An electronic knee reads its angle from a small magnet on the end of its hinge shaft. This part carries the magnet.

- Shaft: hardened magnetic steel. Its end has a bore of 8 mm, 5 mm deep, which steps down to 7 mm.
- Magnet: a disc 5 mm across and 3 thick, magnetised across its diameter, on the shaft's axis.
- The magnet's outer face must stand 0.4 mm beyond the shaft's end. A fixed window lies 0.8 mm beyond that end.
- The steel must stay at least 1.2 mm away from the magnet's rim and back, or it draws off the field that the sensor reads.
- The magnet turns with the shaft through 135 degrees and must not slip in it.
- Needed: 4,000 a year.

The part must be non-magnetic, because its whole purpose is to keep steel away from the magnet. PA6 does that, and a small moulding costs little at 4,000 a year. It is short enough to leave the mould without draft.

The outside is 7.9 mm for the 8 mm bore, which leaves a film for glue. The pocket is 5.1 mm for the 5 mm magnet, also glued. That makes the wall 1.4 mm and puts the steel 1.5 mm from the magnet's rim.

The height sets the sensor's gap. The cup stands on the step 5 mm down and is 5.4 mm high, with a 2.4 mm floor under the 3 mm magnet. The magnet ends flush with the cup's mouth, 0.4 mm beyond the steel, and clears the window by 0.4 mm. The lower edge is chamfered by 0.3 mm to enter the bore.

The model, in CadQuery:

```python
"""Magnet cup."""

import cadquery as cq

EDGE = 0.3
ANGLE_MAGNET, CUP_HEIGHT = (5, 3), 5.4  # the cup holds the magnet proud of the steel shaft

result = (
    cq.Workplane("XY")
    .circle(7.9 / 2)
    .extrude(CUP_HEIGHT)
    .faces("<Z")
    .edges()
    .chamfer(EDGE)
    .faces(">Z")
    .workplane()
    .hole(5.1, ANGLE_MAGNET[1])
)
```
